The driven wheels of an indoor transport robot need a running surface. It goes round an aluminium hub 112 mm in diameter and 32 mm wide, and must stay on it for the wheel's life. The axle runs 62.5 mm above the floor.

A wheel normally bears 315 N, and up to 810 N when it crosses a door sill. The motor can put 19 N m into it for a moment. Top speed is 1.5 m/s. The robot steers by driving its two wheels at different speeds and often turns on the spot, so the surface is also twisted against the floor. Braking relies on a friction of about 0.6 on dry workshop floors.

Quantity: 800 a year, two on each robot.

Grip and resistance to scrubbing lead me to polyurethane, a TPU, moulded straight onto the finished hub, which is first roughened and primed for the bond. No press fit or separate gluing is then needed. At 19 N m the bond carries 19,000 / 56 = 340 N, most of it close to the patch that touches the floor. If a patch 10 mm long and 22 mm wide, between the rounded edges, took it all, that would be 340 / 220 = 1.5 MPa. A well primed bond of polyurethane on aluminium holds over 5 MPa.

Hub and axle height leave 6.5 mm of thickness at the middle. I use the hub's whole width of 32 mm to spread the load.

The surface is slightly crowned, 0.4 mm higher in radius at the middle than at the edges. The mould parts at that highest line, and the fall of 0.4 in 16 mm gives each half about 1.4° of draft. Both edges are rounded to 5 mm, so that no sharp corner digs in when the wheel scrubs round on the spot.

CAD program (build123d, mm):

```python
"""Wheel tread."""

from build123d import *

WHEEL_R, WHEEL_W = 62.5, 32
HUB_R = 56
TREAD_EDGE_R = 5


def rounded(corners):
    """A polygon through (x, y) or (x, y, radius) corners."""
    with BuildSketch() as outline:
        Polygon(*[corner[:2] for corner in corners], align=None)
        for x, y, radius in (corner for corner in corners if len(corner) == 3):
            fillet(outline.vertices().sort_by_distance((x, y, 0))[0], radius)
    return outline.sketch


def turned(points):
    """A solid of revolution about z, from (radius, z) or (radius, z, fillet) corners."""
    with BuildPart() as piece:
        revolve(Plane.XZ * rounded(points), Axis.Z)
    return piece.part


half = WHEEL_W / 2

result = turned([(HUB_R, -half), (WHEEL_R - 0.4, -half, TREAD_EDGE_R), (WHEEL_R, 0), (WHEEL_R - 0.4, half, TREAD_EDGE_R), (HUB_R, half)])
```
